One gear housing stands on the right cheek of a welding robot's frame. Heights run outward from the cheek; x runs from the output axis to the motor's, 55 degrees below rearward, y forward and down. M10 screws at (112, ±78), (160, ±84) and (192, ±36) and 6 mm dowels at (136, ±86) hold it. It seats a bearing 110 mm across from 1 to 21, a 100 mm seal from -10 to 0, a 54 mm bush at (125.1, 32.6) from 6 to 21, and a 32 mm bearing at (147.9, -41.1) from 12 to 21. The largest gear, 220 mm across, runs from 25 to 53 in oil; a cover closes the room at 76. A spring pulls 1.2 kN on a 20 mm pin 172 mm above the output axis, beneath a two-screw lifting ear. The front must reach down to a pillar 155 mm below that axis without touching it. Peak output is 910 Nm; 1,000 a year.

The gear forces try to shift and spread the shafts: 910 Nm on the 215 mm pitch circle is 8.5 kN along it, and with 20 degree teeth another 3.1 kN pushes the shafts apart. Ductile iron is more than twice as stiff as aluminium, so I sand cast the housing in it, over one core, and fine bore the bearing seats in one clamping.

The outline is an egg round two circles, 132 and 118 mm in radius, which follows the gears closely. A 16 mm wall leaves nearly 5 mm round the large gear and is wide enough for the cover's M6 screws. The floor is 9 mm thick, with raised pads only at the cheek, the bearings and the output hub.

A lug on the rim takes the spring's pin in a 45 mm deep bore, and the ear's two M8 threads. In front, a toe runs straight down and ends 2 mm above the pillar.

The model, in FreeCAD:

```python
"""Right housing. The output axis is Z; z = 0 is the gear room's floor, 21 mm outward from the cheek."""

import math
import FreeCAD as App
import Part
from FreeCAD import Vector


def polar(radius, angle, about=(0, 0)):
    return about[0] + radius * math.cos(math.radians(angle)), about[1] + radius * math.sin(math.radians(angle))


def heading(a, b):
    return math.degrees(math.atan2(b[1] - a[1], b[0] - a[0]))


def meet(a, from_a, b, from_b):
    """The point at the two distances from a and b, on the right of the line from a to b."""
    gap = math.dist(a, b)
    return polar(from_a, heading(a, b) - math.degrees(math.acos((from_a**2 + gap**2 - from_b**2) / (2 * from_a * gap))), a)


def both_sides(*spots):
    return [(x, side * y) for x, y in spots for side in (1, -1)]


SHOULDER = (150, 475)
DRAFT = 1.5
LEAD_IN = 0.5
BUSHES = {"32005": 54, "6000": 33}
BUSH_THROW = 1
MARK_D, MARK_DEPTH = 3.5, 2  # zero marks: two pits, one on each side of a joint, take a two-pin gauge in the zero pose
CLEARANCE = {3: 3.4, 4: 4.5, 5: 5.5, 6: 6.6, 8: 9, 10: 11, 16: 18.5}
CAP_HEAD = {3: (5.5, 2.5), 4: (7, 3), 5: (8.5, 4), 6: (10, 5), 8: (13, 6), 10: (16, 8), 16: (24, 14)}  # ISO 4762: head, key
BEARINGS = {
    "32916": (80, 110, 20, 560), "32914": (70, 100, 20, 490), "32912": (60, 85, 17, 290), "32909": (45, 68, 15, 190), "32005": (25, 47, 15, 110),
    "22204": (20, 47, 18, 150), "71811": (55, 72, 9, 81), "7005": (25, 47, 12, 75), "3002": (15, 32, 13, 43), "6009": (45, 75, 16, 240), "6004": (20, 42, 12, 68),
    "6003": (17, 35, 10, 39), "6002": (15, 32, 9, 30), "6001": (12, 28, 8, 21), "6000": (10, 26, 8, 19), "6804": (20, 32, 7, 18), "6901": (12, 24, 6, 11), "6900": (10, 22, 6, 10),
}
PINION = 17
SLOW_MODULE = 2.5
SLOW_TEETH = 86
MID_MODULE = 1.5
MID_TEETH = 87
FAST_MODULE = 1.25
FAST_TEETH = 83
MOTOR_AT = (195, 0)
SLOW_AT = polar(SLOW_MODULE * (PINION + SLOW_TEETH) / 2, 15)
FAST_AT = meet(SLOW_AT, MID_MODULE * (PINION + MID_TEETH) / 2, MOTOR_AT, FAST_MODULE * (PINION + FAST_TEETH) / 2)
SLOW_THROW = 135  # the way its bushes' throw points: turned, they bring the slow layshaft toward both of its mates
SLOW_BUSH_AT = polar(-BUSH_THROW, SLOW_THROW, SLOW_AT)
BOSS_END = -33
PAD = -21
FLOOR = -9
JOINT = 55
EGG, EGG_WALL = [(0, 0, 132), (146, 0, 118)], 16
COVER_BOLTS = both_sides(*[polar(124, a) for a in (164, 132, 100)], (73, 117.5), *[polar(110, a, EGG[1]) for a in (80, 42)])
COVER_DOWELS = both_sides((40, 120.7))
HUB_MARK = 62  # the angle of the zero marks of axes 2 and 3, clear of rib and lug
HOUSING_BLEND = 20
HOUSING_BOLTS, HOUSING_DOWELS = both_sides((112, 78), (160, 84), (192, 36)), both_sides((136, 86))
PILLAR_TOP = 320
TOE, TOE_GAP = (36, -175, 28), 2  # the toe's front runs toward this circle, given from axis 2
MOTOR_DIP = 55
SPRING_RISE = 172
LUG_IN = 10
EAR_SCREWS = [(-12, 147), (12, 147)]
DOWN = Vector(0, 0, -1)


def on_train(x, z):
    """A place given from axis 2, in that gear train's frame."""
    along, up = polar(1, 180 + MOTOR_DIP)
    return along * x + up * z, along * z - up * x


def belt(circles, height, grow=0.0):
    """The outline that a belt takes round circles (x, y, r), listed anticlockwise."""
    circles = [(x, y, r + grow) for x, y, r in circles]
    pairs = list(zip(circles, circles[1:] + circles[:1]))
    normals = [heading(a, b) - math.degrees(math.acos((a[2] - b[2]) / math.dist(a[:2], b[:2]))) for a, b in pairs]

    def point(circle, angle):
        return Vector(*polar(circle[2], angle, circle), height)

    edges = []
    for (a, b), before, after in zip(pairs, normals[-1:] + normals, normals):
        middle = before + (after - before) % 360 / 2
        edges.append(Part.Arc(point(a, before), point(a, middle), point(a, after)).toShape())
        edges.append(Part.LineSegment(point(a, after), point(b, after)).toShape())
    return Part.Wire(edges)


def narrowing(start, end, draft):
    return abs(end - start) * math.tan(math.radians(draft))


def pad(circles, start, end, draft, grow=0.0):
    """A drafted block with a belt's outline, between two heights."""
    far = grow - narrowing(start, end, draft)
    return Part.makeLoft([belt(circles, start, grow), belt(circles, end, far)], True, True)


def boss(spot, diameter, end):
    """A round boss under the floor."""
    r = diameter / 2
    return Part.makeCone(r, r - narrowing(FLOOR, end, 5), FLOOR - end, Vector(*spot, FLOOR), DOWN)


def holes(spots, diameter, start, end):
    return [Part.makeCylinder(diameter / 2, abs(end - start), Vector(x, y, min(start, end))) for x, y in spots]


def counterbores(spots, screw, top, seat, end):
    return holes(spots, CAP_HEAD[screw][0] + 1.5, top, seat) + holes(spots, CLEARANCE[screw], seat, end)


def bore(spot, start, *steps, then=None):
    """A bore that narrows downward in steps (diameter, down to), with lead-ins; then: a plain clearance behind it."""
    tools, z = [], start
    for d, end in steps:
        tools.append(Part.makeCone(d / 2 + LEAD_IN, d / 2, LEAD_IN, Vector(*spot, z), DOWN))
        tools += holes([spot], d, z - LEAD_IN, end)
        z = end
    if then:
        tools += holes([spot], then[0], z, then[1])
    return tools


def seat(bearing, mouth, spot):
    """A blind seat for a bearing, or for its eccentric bush, whose floor clears the inner ring."""
    _, outside, width, _ = BEARINGS[bearing]
    return bore(spot, mouth, (BUSHES.get(bearing, outside), mouth - width), then=(outside - 5, mouth - width - 1))


def zero_mark(spot, outward):
    return Part.makeCylinder(MARK_D / 2, 2 + MARK_DEPTH, spot - outward * MARK_DEPTH, outward)


def level(part, height):
    """The edges that lie at one height."""
    return [e for e in part.Edges if abs(e.CenterOfMass.z - height) < 1e-3]


def lower_seats(end):
    """The seats on the output side of a main gear train."""
    return bore((0, 0), 0, (110, -20), (100, -31), then=(84, end)) + seat("32005", 0, SLOW_BUSH_AT) + seat("6002", 0, FAST_AT)


SLOW_BOSS = 70


def housing_shell(circles):
    shell = pad(circles, JOINT, FLOOR, DRAFT)
    return shell.makeFillet(HOUSING_BLEND, level(shell, FLOOR))


def housing_toe():
    """The right housing's front runs straight down to the frame's pillar."""
    sole = PILLAR_TOP + TOE_GAP - SHOULDER[1]
    outlines = []
    for z, d in ((JOINT, 0), (FLOOR, narrowing(JOINT, FLOOR, DRAFT))):
        corners = [(10 + d, sole + d), (150 - d, sole + d), (150 - d, -d), (10 + d, -d)]
        outlines.append(Part.makePolygon([Vector(*on_train(*corner), z) for corner in corners + corners[:1]]))
    toe = housing_shell([(0, 0, EGG[0][2] - 0.2), (*on_train(*TOE[:2]), TOE[2])])
    return toe.common(Part.makeLoft(outlines, True, True))


def housing_body():
    body = housing_shell(EGG).fuse(housing_toe()).removeSplitter()
    lug = [(*on_train(x, z), r) for x, z, r in ((-17, 122, 8), (17, 122, 8), (0, SPRING_RISE, 21))]
    return body.fuse([
        pad([(110, -82, 15), (162, -88, 15), (200, -40, 15), (200, 40, 15), (162, 88, 15), (110, 82, 15)], FLOOR + 4, PAD, 5, 0.5),
        boss(SLOW_AT, SLOW_BOSS, PAD),
        boss((0, 0), 132, BOSS_END),
        pad(lug, JOINT, LUG_IN, DRAFT),
    ]).removeSplitter()


def housing_room():
    room = pad(EGG, JOINT, 0, DRAFT, -EGG_WALL)
    return room.makeFillet(3, level(room, 0))


housing = housing_body().cut(housing_room())

cuts = lower_seats(BOSS_END)
cuts += counterbores(HOUSING_BOLTS, 10, 0, -1, PAD)
cuts += holes(HOUSING_DOWELS, 6, PAD, PAD + 9)
cuts += holes(COVER_BOLTS, 6, JOINT, JOINT - 16)
cuts += holes(COVER_DOWELS, 6, JOINT, JOINT - 8)
cuts += holes([on_train(*spot) for spot in EAR_SCREWS], 8, JOINT, JOINT - 17)
cuts += bore(on_train(0, SPRING_RISE), JOINT, (25, JOINT - 4), (20, LUG_IN))
cuts.append(zero_mark(Vector(*on_train(*polar(64.5, HUB_MARK)), BOSS_END + 6), Vector(*on_train(*polar(1, HUB_MARK)), 0)))

result = housing.cut(cuts).removeSplitter()
Part.show(result)
```
